A driven wheel station hangs from a steel pad, and its drive and braking force must reach the frame's main beam. Design the link between them: up to 12 kN along y, reversing.

Datum: beam centreline x = 0, station centre y = 0. The beam's flat underside covers x -63 to 63. The pad's top lies 12 mm lower. It starts at x = 155, or at x = 120 where y is between 85 and 165. Cross webs close the space at y = ±146. A limit switch stands on the pad at x = 151, y = 128, with a nut 20 mm across its corners; a spanner must reach it.

Two stations per cart are mirror images of the other two. Beam, pad and webs are structural steel. We need 120 a year.

The gap fixes the thickness: 12 mm plate fills it, lying on the pad and under the beam. The force then passes in the plane of the plate, with no bracket to bend.

It runs from x = 30 to 170 and the full 292 mm from web to web. That laps the beam's flat by 33 mm and the pad by at least 8 mm, and gives long welds on all sides. At its shortest length, 250 mm, the shear is 12,000 / (250 x 12) = 4 MPa, so stress does not decide the size.

A 42 x 42 mm notch at one corner keeps the plate about 13 mm from the switch's nut. Its inner corner has a 15 mm radius, because the load reverses and a sharp corner would start a crack.

Laser-cut S355 needs no further work. The blank is flat, so turning it over gives the mirrored hand.

The model, in CadQuery:

```python
"""Pad gusset. Lies on a drive pad and under the main beam, from web to web, and takes the lengthwise drive and brake force to the beam; its notch clears a limit switch.
Here x is measured from the cart's middle, so the beam's centreline is at x = 515; y = 0 is the station's centre, and z = 0 the pad's top."""

import cadquery as cq

FRAME_TOP = 705
BEAM = 150
BEAM_LOW = FRAME_TOP - BEAM
MEMBER_T = 8
STATION_HALF = 150
GUSSET_X = (545, 685)
GUSSET_NOTCH = 42
CARRIER_LOW = 305
CARRIER_T = 25
SPRING_L = 120
TURN_T = 25
TURN_PILOT = 3
RING_H = 50
PAD_T = 25
SPOT_DEPTH = 4
SPRING_LOW = CARRIER_LOW + CARRIER_T
TURN_LOW = SPRING_LOW + SPRING_L
RING_LOW = TURN_LOW + TURN_T - TURN_PILOT
PAD_LOW = RING_LOW + RING_H - SPOT_DEPTH
PAD_TOP = PAD_LOW + PAD_T


(x0, x1), half = GUSSET_X, STATION_HALF - MEMBER_T / 2
thickness = BEAM_LOW - PAD_TOP
notch_x, notch_y = x1 - GUSSET_NOTCH, half - GUSSET_NOTCH

result = (
    cq.Workplane("XY")
    .polyline([(x0, -half), (x1, -half), (x1, notch_y), (notch_x, notch_y), (notch_x, half), (x0, half)])
    .close()
    .extrude(thickness)
    .edges(cq.selectors.NearestToPointSelector((x1, notch_y, thickness / 2)))
    .fillet(6)
    .edges(cq.selectors.NearestToPointSelector((notch_x, notch_y, thickness / 2)))
    .fillet(15)
)
```
